This arm carries a press head that a robot drives against a wall button. A servo swings it down for use. The datum is the servo's axis, and the arm points outward from it.

- Servo horn: 20 mm disc with M3 threads 7 mm from the axis, on both sides, square to the arm's length.
- Press head: it lies on the arm's outer face from 76 mm onward. Its two M3 through holes are at 84 mm, 11 mm to either side, and its tip is at 112 mm. A colour sensor 14 mm square lies in the head from 90 to 104 mm, in a pocket that is open toward the arm; only the arm keeps it in.
- Pressing: 20 N along the arm, acting 7 mm above the face that carries the head.
- The servo can stall at 1.5 N m.
- Lowered, the arm sticks out of the robot and gets knocked sideways. It should spring back.
- One a year, indoors.

The sideways knocks decide the material. A flat strip of acetal gives way and recovers. At 5 mm thick and 16 mm wide, 10 N at 100 mm bends it by about 7 mm, with 10 x 100 / 67 = 15 MPa, well inside what acetal stands.

Pressing acts 9.5 mm from the strip's mid-plane. That is 190 N mm, or 2.9 MPa. A stalled servo bends the strip on edge, where its modulus is 5 x 16² / 6 = 213 mm³, to 7 MPa.

The outline is cut flat by laser. A disc of 24 mm covers the horn. At the outer end a pad 28 x 32 mm supports the press head, keeps the sensor in its pocket and leaves room round the head's bolts, which stand wider than the strip. All holes are 3.6 mm for M3.

CAD program (CadQuery, mm):

```python
"""Pusher arm."""

import cadquery as cq

M3_COARSE = 3.6
HORN_D = 20
HORN_HOLE = 7
PUSHER_ARM_T = 5
PUSHER_ARM_W = 16
PUSHER_HEAD = (76, 112)
PUSHER_BOLT = (84, 11)

arm = cq.Workplane("XY").circle(HORN_D / 2 + 2).extrude(PUSHER_ARM_T)
arm = arm.union(
    cq.Workplane("XY").box(
        PUSHER_HEAD[0] + 2, PUSHER_ARM_W, PUSHER_ARM_T, centered=(False, True, False)
    )
)

head = (
    cq.Workplane("XY", origin=(PUSHER_HEAD[0], 0, 0))
    .box(28, 32, PUSHER_ARM_T, centered=(False, True, False))
    .edges("|Z")
    .fillet(3)
)

holes = (
    cq.Workplane("XY")
    .pushPoints([(0, HORN_HOLE), (0, -HORN_HOLE), PUSHER_BOLT, (PUSHER_BOLT[0], -PUSHER_BOLT[1])])
    .circle(M3_COARSE / 2)
    .extrude(PUSHER_ARM_T)
)

result = arm.union(head).cut(holes)
```
